- Inside a pump's exhaust silencer, it leads the gas from the rear room to the front room, past a resonator room between them.
- Distances run forward from the rear end cap's inner face, which closes the tube's rear end:
  - exhaust enters from below at 16.5 mm, and a relief valve at 86.5 mm;
  - rear baffle from 104 to 105.5 mm;
  - front baffle from 128 to 129.5 mm.
- Both baffles have a 16.1 mm hole on the silencer's axis. Tube, baffles and cap go into the silencer as one unit.
- The front room begins at the front baffle; the outlet valve's body starts at 143.5 mm.
- Flow: 500 L/min of air at atmospheric pressure, pulsing at 250 and 500 Hz. Back pressure in the whole exhaust must stay below 0.3 bar.
- Warm and wet with condensate.
- 300 a year.

Stock tube of 16 × 1 mm fits the baffles' holes, so the part is only sawn and cross-drilled. It is stainless 304 because it is welded and stays damp.

Its 14 mm bore has 154 mm². At 500 L/min the gas runs at 54 m/s, and ½ × 1.2 × 54² is about 1.8 kPa, a small part of the 30 kPa allowed.

The length of 132 mm takes it from the cap through both baffles and 2.5 mm beyond the front one, which leaves an edge to weld on. It is held at both ends, so it has no long free end for the pulses to shake.

Gas enters through two 8 mm cross-holes, 37 and 62 mm from the cap. Drilled through both walls they make four openings with 201 mm². Sharp-edged holes pass only about 0.6 of their area, here 121 mm², so they throttle the gas more than the bore does: at 69 m/s, ½ × 1.2 × 69² is about 2.9 kPa. With the bore's 1.8 kPa that makes 4.7 kPa, still a small part of the 30 kPa. Two 4 mm cross-holes at 113 and 122 mm lie between the baffles and open on the resonator.

CAD program (build123d, mm):

```python
"""Choke tube. z = 0 is its front end; the rear end cap closes it at z = 132. Gas enters by the wide holes in the rear room; the narrow ones open on the resonator between the baffles."""

from build123d import *

FRONT = (0, -1, 0)
BACK = (0, 1, 0)
RIGHT = (1, 0, 0)
LEFT = (-1, 0, 0)
ABOVE, BELOW = (Align.CENTER, Align.CENTER, Align.MIN), (Align.CENTER, Align.CENTER, Align.MAX)
CHOKE_D = 16
CHOKE_L = 132
CHOKE_WALL = 1
CHOKE_HOLES = {8: (70, 95), 4: (10, 19)}


def facing(way, x=0, y=0, z=0):
    """A place whose own z points that way; on upright faces its y points up."""
    across = {BACK: LEFT, RIGHT: BACK, LEFT: FRONT}.get(way, RIGHT)
    return Location(Plane((x, y, z), x_dir=across, z_dir=way))


def bore(places, d, depth):
    """Flat-bottomed or through holes, sunk from each place against its z."""
    with Locations(*places):
        Cylinder(d / 2, depth, align=BELOW, mode=Mode.SUBTRACT)


with BuildPart() as tube:
    Cylinder(CHOKE_D / 2, CHOKE_L, align=ABOVE)
    Hole(CHOKE_D / 2 - CHOKE_WALL)
    for d, heights in CHOKE_HOLES.items():
        bore([facing(RIGHT, CHOKE_D, 0, z) for z in heights], d, 2 * CHOKE_D)

result = tube.part
```
